A mobile robot's drive wheel is pressed to the floor by a coil spring. This part holds the spring's upper end at the right height under the chassis.

Datum: underside of the chassis flange, on the spring's axis; distances run downward.
- The flange is 4.76 mm thick, with a 6.6 mm hole on the axis. An M6 × 16 screw comes down through it.
- The spring is 40 mm outside, of 2.5 mm wire. Its upper end must sit at 53.5 mm.
- Spring force is 48 to 88 N. Its lower end swings through ±6° and must not walk the upper end off its seat.
- The nearest wall is 56 mm from the axis.
- Dry indoor use; 60 a year.

The load is small: 88 N along a short post. Height and a secure seat decide the shape, so I turn it from 6061 bar, which is light and needs no coating indoors.

The body is 42 mm across, 1 mm wider all round than the spring, so the whole end coil is carried. It is 53.5 mm long, which puts the coil at its height without shims. Below the seat a 34 mm peg stands 10 mm into the spring's 35 mm bore. The 0.5 mm gap all round lets the coil settle, yet keeps it in place as the lower end swings. A 1 mm chamfer leads the coil on.

The screw reaches 16 − 4.76 = 11.2 mm into the post. An M6 thread 14 mm deep takes that without bottoming. Everything is round about one axis, so turning and one tapped hole finish the part.

The model, in CadQuery:

```python
"""Spring post, drawn upside down: z = 0 is its face on the flange, and z runs down toward the spring."""

import cadquery as cq

PITCH = 1.0  # coarse
DRILL_POINT = 0.3  # length of a 118 degree point, in diameters
LEAD_IN = 0.5

CHASSIS_TOP = 250
PLATE = 4.76
WHEEL_D = 150
AXLE_Z = WHEEL_D / 2
SWING_HALF = 22
SPRING_OD = 40
SPRING_WIRE = 2.5
SPRING_FITTED = 85
SEAT_D, SEAT_T, SEAT_PEG = SPRING_OD + 2, 5, 10
SPRING_Z = AXLE_Z + SWING_HALF + SEAT_T
PEG_D = SPRING_OD - 2 * SPRING_WIRE - 1
SPRING_POST_L = CHASSIS_TOP - 2 * PLATE - SPRING_Z - SPRING_FITTED

part = (
    cq.Workplane("XY")
    .circle(SEAT_D / 2)
    .extrude(SPRING_POST_L)
    .faces("<Z or >Z")
    .edges()
    .chamfer(LEAD_IN)
    .faces(">Z")
    .workplane()
    .circle(PEG_D / 2)
    .extrude(SEAT_PEG)
    .faces(">Z")
    .edges()
    .chamfer(1)
)

# Threads are plain, at the major diameter.
tap, thread = 6, 14
d = tap - PITCH
depth = thread + 3 * PITCH
hole = (
    cq.Workplane("XZ")
    .polyline([
        (0, 0),
        (tap / 2, 0),
        (tap / 2, thread),
        (d / 2, thread),
        (d / 2, depth),
        (0, depth + DRILL_POINT * d),
    ])
    .close()
    .revolve(360, (0, 0, 0), (0, 1, 0))
)

result = part.cut(hole)
```
